Each cabin door of the robot has a worm gear motor that hangs under a sheet between the cabins. Design what it hangs on; with two doors a robot, 6,000 a year.

Origin: on the output shaft's axis, in the middle of the gearbox. x runs along the shaft, y to the rear, z up, mm. The gearbox face at x = 16.5 spans y = −18 to 40 and z = ±20. It has a collar 13 across and 1.5 high round the shaft, and M4 threads at y = −13 and 35, z = ±15. A coupling 19 across starts at x = 19.5.

The sheet's underside is z = 28.5, with holes for M3 screws from above at x = 30.5, y = −8 and 30. A cabin liner lies below z = −25. The motor weighs 0.43 kg and gives 0.65 N m.

Only 3 mm lie between the gearbox face and the coupling. I use 2 mm DC01 steel, which leaves 1 mm free, laser cut, bent to an L and zinc plated.

The upright leg covers the gearbox face: 62 wide, and down to z = −21, clear of the liner. A 13.4 hole fits round the collar and locates the motor on the shaft's axis; four 4.5 holes take the M4 screws.

The foot turns away from the motor, 22 mm long, so the screws through the sheet lie beside the gearbox and not over it. Pressed-in M3 nuts let them be tightened from above alone. They stand 38 mm apart, so the motor's 0.65 N m loads each with about 17 N.

The model, in CadQuery:

```python
"""Motor bracket. About the door motor's shaft, in the middle of the robot."""

import cadquery as cq

SHEET_T = 1.5
BRACKET_T = 2
DIVIDER_Z = 597
SHAFT_Z = 567
GEARBOX_W = 33
GEARBOX_HOLES = [(y, z) for y in (-13, 35) for z in (-15, 15)]

BRACKET_HOLES = [(GEARBOX_W / 2 + 14, y) for y in (-8, 30)]

x, top = GEARBOX_W / 2, DIVIDER_Z - SHEET_T - SHAFT_Z
inner_x, inner_z = x + BRACKET_T, top - BRACKET_T

bracket = (
    cq.Workplane("XZ", origin=(0, 11, 0))
    .polyline([
        (x + 22, top), (x, top), (x, -21),
        (inner_x, -21), (inner_x, inner_z), (x + 22, inner_z),
    ])
    .close()
    .extrude(62 / 2, both=True)
    .edges(cq.selectors.NearestToPointSelector((inner_x, 11, inner_z)))
    .fillet(BRACKET_T)
    .edges(cq.selectors.NearestToPointSelector((x, 11, top)))
    .fillet(2 * BRACKET_T)
)

side = cq.Workplane("YZ", origin=(x, 0, 0))
shaft_hole = side.circle(13.4 / 2).extrude(BRACKET_T)
gearbox_holes = side.pushPoints(GEARBOX_HOLES).circle(4.5 / 2).extrude(BRACKET_T)
bracket_holes = (
    cq.Workplane("XY", origin=(0, 0, top))
    .pushPoints(BRACKET_HOLES)
    .circle(4.2 / 2)
    .extrude(-BRACKET_T)
)

result = bracket.cut(shaft_hole).cut(gearbox_holes).cut(bracket_holes)
```
